- The face to which a palletizing robot's gripper is bolted; it turns with the last gearbox.
- Datum: the tool face, z = 0, gearbox above.
- Tool side: ISO 9409-1-125-6-M10, that is six M10 threads on a 125 mm circle, an 80 mm centring recess and a 10 mm dowel on the circle. Tools may reach 5.8 mm into the recess.
- Gearbox side: 36 mm pilot, 6 mm high; nine M10 threads, 20 mm deep, on a 60 mm circle; a sliding hole for a 10 mm dowel, 43 mm from the axis and midway between two threads. An oil plug in the pilot's middle must stay reachable.
- A setting gauge needs an 8 mm hole in the rim, 8 mm from the tool face and opposite the two dowels, which lie on one radius.
- Load: 110 kg hanging, 1,000 N m peak torque.
- 300 a year.

Both bolt circles share one axis, so I turn the flange from C45 and bore recess and pilot true to it. The screw and dowel holes are drilled in a jig.

It is 160 mm across and 25.5 mm thick, stepped to 148 mm at the back. The nine gearbox screws sit in 18 mm counterbores with 9 mm of steel under their heads. Their tops end 0.5 mm below the recess floor, so a tool's centring ring never touches them. At about 49 kN each, in class 12.9, they hold 9 × 49 × 0.12 × 0.030 = 1.6 kN m by friction against the 1.0 asked.

The recess is 6 mm deep. The tool's M10 threads run right through the flange.

The 36 mm bore goes through as well. It centres on the gearbox's pilot and leaves the oil plug open from below. The gauge hole is 12 mm deep in the rim.

CAD program (CadQuery, mm):

```python
"""Tool flange."""

import cadquery as cq

FLANGE_Y = -251.5
LEAD_IN = 0.8
CLEARANCE = {3: 3.2, 4: 4.5, 6: 6.6, 8: 9, 10: 11, 12: 13.5, 16: 17.5, 20: 22}
DOWEL = 10
DOWEL_TIGHT = -0.02
GAUGE_PIN = 8  # each axis is at its zero when this pin passes a pair of reamed holes
FLANGE_SCREWS = (60, 9, 10)  # a circle of screws: diameter, count, size
FLANGE_PILOT = 36
FLANGE_DOWEL_X = 43
WRIST_OUTPUT = -226
TOOL_FACE, TOOL_SCREWS, TOOL_PILOT = 160, (125, 6, 10), 80  # ISO 9409-1-125-6-M10
FLANGE_T, FLANGE_RECESS, FLANGE_SCREW_SEAT = WRIST_OUTPUT - FLANGE_Y, 6, 16.5


def around(screws, z=0):
    """The places of a circle of screws, the first half a pitch off the x axis."""
    d, count, _ = screws
    return cq.Workplane("XY", origin=(0, 0, z)).polarArray(d / 2, 180 / count, 360, count)


def reamed(d, depth):
    """Drilled holes end in the drill's point."""
    return (
        cq.Workplane("XZ")
        .polyline([(0, 0), (d / 2, 0), (d / 2, depth), (0, depth + 0.3 * d)])
        .close()
        .revolve(360, (0, 0), (0, 1))
    )


# the turned body: the outside upwards, then the bore downwards
face, rim, recess, pilot = TOOL_FACE / 2, TOOL_FACE / 2 - 6, TOOL_PILOT / 2, FLANGE_PILOT / 2
body = (
    cq.Workplane("XZ")
    .polyline([
        (face - LEAD_IN, 0), (face, LEAD_IN),
        (face, 16 - LEAD_IN), (face - LEAD_IN, 16),
        (rim, 16), (rim, FLANGE_T - LEAD_IN), (rim - LEAD_IN, FLANGE_T),
        (pilot + LEAD_IN, FLANGE_T), (pilot, FLANGE_T - LEAD_IN),
        (pilot, FLANGE_RECESS + LEAD_IN), (pilot + LEAD_IN, FLANGE_RECESS),
        (recess, FLANGE_RECESS), (recess, LEAD_IN), (recess + LEAD_IN, 0),
    ])
    .close()
    .revolve(360, (0, 0), (0, 1))
)

# threads stand at their major diameter
tool_threads = around(TOOL_SCREWS).circle(TOOL_SCREWS[2] / 2).extrude(FLANGE_T)
spot_faces = around(FLANGE_SCREWS, FLANGE_RECESS).circle(18 / 2).extrude(FLANGE_SCREW_SEAT - FLANGE_RECESS)
cleared = around(FLANGE_SCREWS, FLANGE_SCREW_SEAT).circle(CLEARANCE[FLANGE_SCREWS[2]] / 2).extrude(10)

dowel_hole = reamed(DOWEL + DOWEL_TIGHT, DOWEL + 2)
tool_dowel = dowel_hole.translate((TOOL_SCREWS[0] / 2, 0, 0))
flange_dowel = dowel_hole.rotate((0, 0, 0), (1, 0, 0), 180).translate((FLANGE_DOWEL_X, 0, FLANGE_T))
# a forked gauge joins this hole to the one in the wrist housing
gauge_hole = reamed(GAUGE_PIN, 12).rotate((0, 0, 0), (0, 1, 0), 90).translate((-TOOL_FACE / 2, 0, 8))

result = (
    body
    .cut(tool_threads)
    .cut(spot_faces)
    .cut(cleared)
    .cut(tool_dowel)
    .cut(flange_dowel)
    .cut(gauge_hole)
)
```
